The half of a toy robot's left fist that faces its body.
- Datum: the elbow's centre, with x along the forearm to the wrist. The fist's halves meet in a plane through that axis; y lies in this plane, across the arm.
- Forearm: its end wall lies between about x = 45.5 and 47.4. The opening is 16.3 mm wide and reaches 5.65 mm from the meeting plane on this side. The forearm's two halves close round the wrist. The fist must not turn or pull out.
- Outer half of the fist: two pegs, 2.5 mm across, stand 3 mm past the meeting plane at (x, y) = (54.5, -7.5) and (65, 4). That half also carries a toy gun. Its edge follows the block of the hand, to y = 11.5, and it has nothing under the thumb.
- Load: a child lifts the robot by this hand, up to 5.4 N, and drops it.
- It should read as a closed hand with a thumb.
- 100,000 a year.

The wrist does the holding. A rectangular neck 16 mm wide and 5.5 mm deep fits the forearm's opening and can't turn. Behind the end wall a flange 20 mm wide and 7 mm deep stops it from pulling out, so lifting the robot loads a broad shoulder and no glue.

The hand is a hollow block 24.4 mm long, 26 mm across and 18.5 mm deep, with its far edge rounded to 4.2 mm. Three grooves 0.6 mm deep divide it into four fingers of 6.5 mm. They leave 0.9 mm of the 1.5 mm wall. The thumb is a hollow pad 8.5 mm deep along one side.

The thumb's hollow follows its outline and leaves walls of 1.5 mm. A plain rectangular hollow to y = 13.2 would leave the thumb solid outside it, up to 4.2 mm thick beside 1.5 mm walls, and show sink marks.

The hollow is open at the meeting plane and reaches y = 15.9, but the outer half ends at y = 11.5. That alone would leave a slot about 4.4 mm wide and 14 mm long into the hand. So the outer half's designer is asked for a plate 1.5 mm thick under the whole thumb, to the same outline: 17.1 mm long, and standing out up to 5.9 mm past the block. It is glued to the thumb's rim. The thumb is closed only once that half has the plate.

Two posts, 4.6 mm across with 2.6 mm holes, take the other half's pegs and line up the seam for gluing.

Injection-moulded ABS survives drops. Neck, flange, grooves and posts all draw square to the meeting plane, so the mould needs no slides.

The model, in CadQuery:

```python
"""Fist inner."""

import math
import cadquery as cq

WALL = 1.5
DRAFT, RIB_DRAFT = 1.0, 0.6
PEG_HOLE = 2.6
WRIST = 47
FIST, FIST_DEPTH, FINGERS, FINGER = (47.6, 72), 18.5, 4, 6.5
FIST_NECK, FIST_DROP = (8, 5.5), 1.5
THUMB, THUMB_DEPTH = [(47.7, 7.5), (64, 7.5), (65, 14, 2), (56, 17.5, 4), (47.7, 16.5, 2)], 8.5
FIST_PINS = ((54.5, -7.5), (65, 4))


def rect(x0, x1, y0, y1, radius=0):
    return [(x0, y0, radius), (x1, y0, radius), (x1, y1, radius), (x0, y1, radius)]


def outline(corners, grow=0.0):
    """The face inside the corners, with its edge moved outward by grow."""
    wire = cq.Wire.makePolygon([cq.Vector(p[0], p[1], 0) for p in corners], close=True)
    if grow:
        wire = wire.offset2D(grow, "intersection")[0]
    face = cq.Face.makeFromWires(wire)
    for p in corners:
        if len(p) > 2 and p[2]:
            spot = cq.Vector(p[0], p[1], 0)
            corner = min(face.Vertices(), key=lambda v: (v.Center() - spot).Length)
            face = face.fillet2D(max(p[2] + grow, 0.9) if grow else p[2], [corner])
    return face


def prism(corners, z0, z1, draft=DRAFT, grow=0.0):
    """An extrusion from z0 to z1 that narrows toward z1 by the draft."""
    face = outline(corners, grow).moved(cq.Location(cq.Vector(0, 0, z0)))
    return cq.Workplane(obj=cq.Solid.extrudeLinear(face, cq.Vector(0, 0, z1 - z0), draft))


def post(x, y, d, z0, z1, draft):
    """A round post or hole of diameter d at z0, which narrows toward z1 by the draft."""
    high = z1 - z0
    tip = d / 2 - high * math.tan(math.radians(draft))
    return cq.Workplane(obj=cq.Solid.makeCone(d / 2, tip, high, cq.Vector(x, y, z0), cq.Vector(0, 0, 1)))


def pillow(corners, z0, z1, radius, draft=2.0):
    """A drafted extrusion with its far edge rounded."""
    return prism(corners, z0, z1, draft).faces(">Z").edges().fillet(radius)


def fist_outline(wall=0.0):
    half = FINGERS * FINGER / 2 - wall
    return rect(FIST[0] + wall, FIST[1] - wall, -half - FIST_DROP, half - FIST_DROP, 4.5 - wall)


depth, edge = FIST_DEPTH, 4.2
half = pillow(fist_outline(), 0, depth, edge)

# Grooves between the fingers, widest at the top
palm = pillow(fist_outline(0.6), -0.5, depth - 0.6, edge - 0.5)
joints = [(k - FINGERS / 2) * FINGER - FIST_DROP for k in range(1, FINGERS)]
flare = 23 * math.tan(math.radians(DRAFT))
groove = (
    cq.Workplane(cq.Plane((0, 0, 22), (1, 0, 0), (0, 0, -1)))
    .center((FIST[0] + 9 + FIST[1] + 2) / 2, 0)
    .rect(FIST[1] - FIST[0] - 7 + 2 * flare, 0.6 + 2 * flare)
    .extrude(23, taper=DRAFT)
)
for y in joints:
    half = half.cut(groove.translate((0, y, 0)).cut(palm))

# Thumb, neck and wrist flange
half = (
    half.union(pillow(THUMB, 0, THUMB_DEPTH, 1.6))
    .union(prism(rect(WRIST - 3, FIST[0] + 1, -FIST_NECK[0], FIST_NECK[0]), 0, FIST_NECK[1]))
    .union(prism(rect(WRIST - 3.8, WRIST - WALL - 0.2, -FIST_NECK[0] - 2, FIST_NECK[0] + 2), 0, FIST_NECK[1] + 1.5))
)

# The hollows of the fist, of the wrist and of the thumb. The thumb's follows its outline.
half = (
    half.cut(pillow(fist_outline(WALL), -1, depth - WALL, edge - WALL))
    .cut(prism(rect(WRIST - 2.2, FIST[0] + 4, 1.5 - FIST_NECK[0], FIST_NECK[0] - 1.5), -1, FIST_NECK[1] - 1.5))
    .cut(prism(THUMB, -1, THUMB_DEPTH - WALL, 2, -WALL))
)

# Bosses that end inside the wall, and their peg holes
for x, y in FIST_PINS:
    half = half.union(post(x, y, 4.6, 0, depth - WALL / 2, -RIB_DRAFT))
for x, y in FIST_PINS:
    half = half.cut(post(x, y, PEG_HOLE, -1, 15, RIB_DRAFT))

result = half
```
